One servo on the centreline moves both ailerons of an aerobatic airplane through this arm. From the servo's axis, each aileron horn's ball is 89 mm out and 110 aft, 25 above its hinge, and joined to the arm by a rod whose 6.4 wide ball is clamped on top of the arm by an M2 screw; the servo turns 42° either way, the ailerons must move at least 30°, and the output is a 20-tooth spline, 4.8 mm over the teeth and 4.4 at the roots, 2.8 high, with an M2 screw in its end. A stalled servo gives 0.24 N m, which near the end of travel can push 20 N along one rod, and 3,000 airplanes are built a year.

Spline teeth only 0.2 mm deep, repeated 3,000 times a year, call for injection moulding, and PA6-GF30 keeps them from stripping.

The outer holes are at 24 mm, close to the horn's 25, so the ailerons turn about as far as the servo. The rods run aft at about 30° to the centreline. Straight-across blades would meet them at 60°; sweeping both blades 12° forward makes it 72° and raises the effective lever from 20.8 to 22.8 mm. A second hole at 19 mm gives smaller throws.

The blades are 3 mm thick and taper to 5.6 wide. With 10 N square to a blade, bending beside the hub is about 9 MPa. The rod also pulls along the blade, through a ball that sits above it, and that brings the worst section to about 20 MPa, still low for this material.

The hub is 4.1 mm high, with a spline socket 2.7 deep and a 1.4 mm floor under the screw's head. The holes are 2.15 for M2.

The part in CadQuery (millimetres):

```python
"""Aileron arm."""

import math
import cadquery as cq

SPLINE_TOP = 13.6
ARM_TOP = 15
SPLINE_D, SPLINE_ROOT, SPLINE_TEETH = 4.8, 4.4, 20
ARM_THICK, ARM_HUB_D, ARM_HUB_HIGH, ARM_TIP_D, LINK_HOLE = 3, 7.6, 4.1, 5.6, 2.15
AILERON_ARM, ARM_SWEEP = 24, 12
HORN_HOLE_PITCH = 5


def spline_outline(play=0):
    steps = 2 * SPLINE_TEETH
    radii = [(SPLINE_ROOT if k % 2 else SPLINE_D) / 2 + play for k in range(steps)]
    return [(r * math.cos(2 * math.pi * k / steps), r * math.sin(2 * math.pi * k / steps)) for k, r in enumerate(radii)]


radius = AILERON_ARM
angles = (90 - ARM_SWEEP, ARM_SWEEP - 90)

hub, tip = ARM_HUB_D / 2, ARM_TIP_D / 2
horn = (
    cq.Workplane("XY")
    .polyline([(0, -hub + 0.3), (radius, -tip), (radius, tip), (0, hub - 0.3)])
    .close()
    .extrude(ARM_THICK)
    .union(cq.Workplane("XY").moveTo(radius, 0).circle(tip).extrude(ARM_THICK))
    .cut(
        cq.Workplane("XY")
        .pushPoints([(radius - k * HORN_HOLE_PITCH, 0) for k in range(2)])
        .circle(LINK_HOLE / 2)
        .extrude(ARM_THICK)
    )
)

arm = cq.Workplane("XY").circle(hub).extrude(ARM_THICK)
for angle in angles:
    arm = arm.union(horn.rotate((0, 0, 0), (0, 0, 1), angle))
arm = arm.union(cq.Workplane("XY").circle(hub - 0.3).extrude(ARM_THICK - ARM_HUB_HIGH))

spline = (
    cq.Workplane("XY")
    .workplane(offset=ARM_THICK - ARM_TOP + SPLINE_TOP)
    .polyline(spline_outline(0.02))
    .close()
    .extrude(-ARM_HUB_HIGH)
)
arm = arm.cut(spline)
arm = arm.faces(">Z").workplane(origin=(0, 0, 0)).hole(LINK_HOLE)

result = arm
```
